The flameproof tube round a robot's visible-light camera, 60 a year, holds a module of 50 x 54 x 84 mm in a cradle that adds 4 mm behind it, and a 2 mm pad. Taking the crossing of the camera's and the tilt axis as datum, a 42 mm trunnion enters from the side along the tilt axis, and a 17.9 mm lamp neck enters on top, leaning 16° toward the trunnion; in front goes a window ring with a spigot of 79.9 x 12 mm, and behind a removable cap with an M82 x 1.5 spigot 12 mm long, whose first 3 mm hold an O-ring, both 92 mm across outside. The neck's axis runs through the datum, square to the camera's, and the shoulders of ring and cap lie equally far ahead of the datum and behind it. It must stand 10 bar, stop a flame at every joint, and bear dripping water and coal dust.

The length follows from what goes inside: 12 + 84 + 4 + 2 + 12 = 114 mm. It is turned from 304 tube, which welds to its stainless neighbours and can be polished so that dust wipes off.

The bore is 80 mm and the outside 92, flush with ring and cap. Pressure doesn't set the 6 mm wall: 1 MPa x 80 / 12 is only 7 MPa. The wall is there for the cap's thread, which still leaves 5 mm outside it, and for sound welds.

At the rear a plain 82.2 mm land seats the O-ring. The thread then engages over about 8 mm after the cap's chamfer, or five full turns, as the flame path. The front end stays plain for the welded ring.

The trunnion's hole is milled to 42.2 mm through one side only. The lamp neck's is drilled to 18 mm along its lean, so both parts are centred before welding. Neither has a shoulder, so a jig sets their depth: the trunnion's end 36 mm from the datum, and the neck's 40.5 mm.

The model, in CadQuery:

```python
"""Barrel. The origin is the crossing of the camera's and the tilt axis, at mid-length; z points to the rear, y up and x to the trunnion's side."""

import math

import cadquery as cq

ARM_D = 42
BARREL_D = 92
BARREL_BORE = 80
BARREL_L = 114
BARREL_THREAD = 82
LAMP_LEAN = 16
NECK_D = 18

THREAD_L = 12
SEAL_LAND = 3

NECK_ANGLE = math.radians(90 - LAMP_LEAN)
NECK_WAY = (math.cos(NECK_ANGLE), math.sin(NECK_ANGLE), 0)

end = BARREL_L / 2

tube = (
    cq.Workplane("XY", origin=(0, 0, -end))
    .circle(BARREL_D / 2)
    .circle(BARREL_BORE / 2)
    .extrude(BARREL_L)
    .faces("<Z").edges().chamfer(0.5)
    .faces(">Z").edges(cq.selectors.RadiusNthSelector(-1)).chamfer(0.5)
)

# The mouth of a threaded housing: a plain land for the O-ring, then the thread.
tube = (
    tube
    .faces(">Z").workplane(origin=(0, 0, end))
    .circle(BARREL_THREAD / 2).cutBlind(-(THREAD_L + 2))
    .faces(">Z").workplane(origin=(0, 0, end))
    .circle((BARREL_THREAD + 0.2) / 2).cutBlind(-SEAL_LAND)
    .faces(">Z").edges(cq.selectors.RadiusNthSelector(0)).chamfer(0.3)
)

arm = cq.Workplane("YZ").circle((ARM_D + 0.2) / 2).extrude(BARREL_D)
neck = (
    cq.Workplane(cq.Plane(origin=(0, 0, 0), xDir=(0, 0, 1), normal=NECK_WAY))
    .circle(NECK_D / 2)
    .extrude(BARREL_D)
)

result = tube.cut(arm).cut(neck)
```
